Turning this ring focuses a desk telescope. It has to move a steel pin 15 mm along the sight line in about two turns, and stay put when the eyepiece is nudged endwise.

The ring turns on a 29.94 mm journal between two shoulders 22.1 mm apart. Take the front shoulder as datum. The pin is 5.54 mm in diameter and stands out of a straight slot in the journal, its flat end 16.9 mm from the ring's axis. Its centre travels from 3.5 to 18.5 mm. The pin is already in place when the ring goes on from the rear, so the ring must pass over it.

Fingers turn it, with a little grease inside. It is on show among polished brass. Yearly need: 300.

A helical groove inside the ring turns rotation into straight travel. With a lead of 8 mm, 15 mm takes 1.9 turns. At the groove's mean diameter of 32.2 mm the slope is 8 / 101, or 0.08, which greased friction should hold against a nudge.

The ring is turned from C360 brass and the groove is cut on the lathe. The groove is 5.6 mm wide for the 5.54 mm pin, and its floor at 34.4 mm diameter clears the pin's flat end by 0.3 mm at the middle and 0.1 mm at the rim. It is open at both ends, so the ring screws on over the fitted pin. The feather edges where it runs out are cut back 1 mm.

The 30 mm bore runs on the journal, and a length of 22 mm leaves 0.1 mm of end play. An outside diameter of 37 mm leaves 1.3 mm of wall behind the groove, or 1 mm under the flutes. Half the length has 72 shallow flutes for grip.

The model, in CadQuery:

```python
"""Focus ring."""

import cadquery as cq

JOURNAL_D = 30
RING_D = 37
RING_L = 22
RING_GRIP = 11
RING_FLUTES = 72
RING_KNURL = 0.3
LEAD = 8
HELIX_D = 34.4
GUIDE_W = 5.6
GUIDE_Z = 3.5
TRIM_D, TRIM_DEEP = 20, 1  # cuts back the feather edges where the helix runs out
HELIX_ENDS = [(z, (z + side * (GUIDE_W / 2 + 0.1) - GUIDE_Z) / LEAD * 360)
              for z, side in ((0, 1), (RING_L, -1))]


def knurl(d, ribs, deep):
    """The grooves of a straight knurl."""
    return cq.Workplane("XY").polarArray(d / 2, 0, 360, ribs).polygon(4, 2 * deep)


def ring_blank():
    return (
        cq.Workplane("XY")
        .circle(RING_D / 2)
        .extrude(RING_L)
        .edges("%CIRCLE")
        .chamfer(0.6)
        .faces(">Z")
        .workplane()
        .hole(JOURNAL_D)
    )


start = GUIDE_Z - 2 * LEAD
# one turn of the square helix
path = cq.Workplane(obj=cq.Wire.makeHelix(LEAD, LEAD, JOURNAL_D / 2, center=cq.Vector(0, 0, start)))
groove = (
    cq.Workplane("XZ")
    .center(JOURNAL_D / 2, start)
    .rect(HELIX_D - JOURNAL_D, GUIDE_W)
    .sweep(path, isFrenet=True)
)

ring = ring_blank()
for z in range(0, RING_L + 2 * LEAD, LEAD):
    ring = ring.cut(groove.translate((0, 0, z)))
for z, angle in HELIX_ENDS:
    trim = (
        cq.Workplane("XY", origin=((HELIX_D - TRIM_D) / 2 - 0.1, 0, z))
        .circle(TRIM_D / 2)
        .extrude(TRIM_DEEP, both=True)
        .rotate((0, 0, 0), (0, 0, 1), angle)
    )
    ring = ring.cut(trim)
ring = ring.cut(knurl(RING_D, RING_FLUTES, RING_KNURL).extrude(RING_GRIP))  # grip

result = ring
```
